A drone's propeller lifts with 32 N, and this shaft passes that lift from the motor's rotating top to its bearings at up to 6,800 rpm. Taking the motor's mounting face as zero, two bearings of 6 mm bore lie from −1.5 to 3.5 mm and from 10 to 15 mm, with a loose spacer between. The rotating top has a 6 mm reamed bore from 15 to 21.5 mm, and torque does not pass through the shaft. On that top sits a propeller hub with an 8 mm centring hole. Under the lower bearing come a 0.5 mm shim and a 0.7 mm E-clip for a 5 mm groove. Rain can reach the motor. It must go in from above; 9,000 are needed a year.

Lift pulls the rotating top upwards, so the shaft has a head above it and a clip below the lower bearing. The press fit then only has to hold the two together, not carry the thrust. At the 5 mm groove, 32 N over 19.6 mm² is 1.6 MPa.

Two diameters do the fitting. The journal is 5.99 mm and slides through both bearings. The seat is 6.025 mm from 15 to 20.5 mm and presses into the bore. Because the larger part is at the top, everything goes in from above.

The head is 7.96 mm across and 2.5 mm high, so it also centres the propeller's hub. The groove is 0.75 mm wide for the 0.7 mm clip, with 1.5 mm of shaft beyond it.

Stainless 303 stands the rain and cuts cleanly. The shaft is turned from bar with stock left on journal and seat, which are then ground, since hundredths decide both fits. An undercut right below the head, 1 mm wide and 5.6 mm in diameter, lets the wheel run out. Without it, seat and head would meet in a sharp corner that no wheel can grind: a fillet of only 0.2 mm would hold the head up to 0.2 mm off the rotating top and raise the groove, and the clip would not go in, since shim and clip already fill the 1.2 mm between the lower bearing and the groove's lower wall. At the undercut the shaft is still thicker than at the groove.

The model, in FreeCAD:

```python
"""Motor shaft."""

import FreeCAD as App
import Part
from FreeCAD import Vector

BELL_TOP = 21.5
PILOT_L = 1.5
COLUMN_TOP = 15
BEARING_BORE = 6
SHAFT_HEAD_D, SHAFT_HEAD_H, SHAFT_TAIL = 8, 2.5, 2.7
SHIM_T, CLIP_T, CLIP_GROOVE_D = 0.5, 0.7, 5  # DIN 6799
PRESS = 0.025
UNDERCUT_D, UNDERCUT_W = 5.6, 1  # under the head, where the grinding wheel runs out


def lathe_section(points):
    """Half a section, as (radius, height), for a revolve about z."""
    corners = [Vector(r, 0, z) for r, z in points]
    return Part.Face(Part.makePolygon(corners + corners[:1]))


CLIP_Z = -PILOT_L - SHIM_T - CLIP_T
SHAFT_END = -PILOT_L - SHAFT_TAIL
JOURNAL_D, SHAFT_SEAT_D = BEARING_BORE - 0.01, BEARING_BORE + PRESS

journal, seat, head, top = JOURNAL_D / 2, SHAFT_SEAT_D / 2, SHAFT_HEAD_D / 2 - 0.02, BELL_TOP + SHAFT_HEAD_H
section = lathe_section([(0, SHAFT_END), (journal - 0.4, SHAFT_END), (journal, SHAFT_END + 0.4), (journal, CLIP_Z), (CLIP_GROOVE_D / 2, CLIP_Z),
                         (CLIP_GROOVE_D / 2, CLIP_Z + CLIP_T + 0.05), (journal, CLIP_Z + CLIP_T + 0.05), (journal, COLUMN_TOP), (seat, COLUMN_TOP),
                         (seat, BELL_TOP - UNDERCUT_W), (UNDERCUT_D / 2, BELL_TOP - UNDERCUT_W), (UNDERCUT_D / 2, BELL_TOP), (head, BELL_TOP),
                         (head, top - 0.4), (head - 0.4, top), (0, top)])
shaft = section.revolve(Vector(0, 0, 0), Vector(0, 0, 1), 360)

result = shaft
Part.show(result)
```
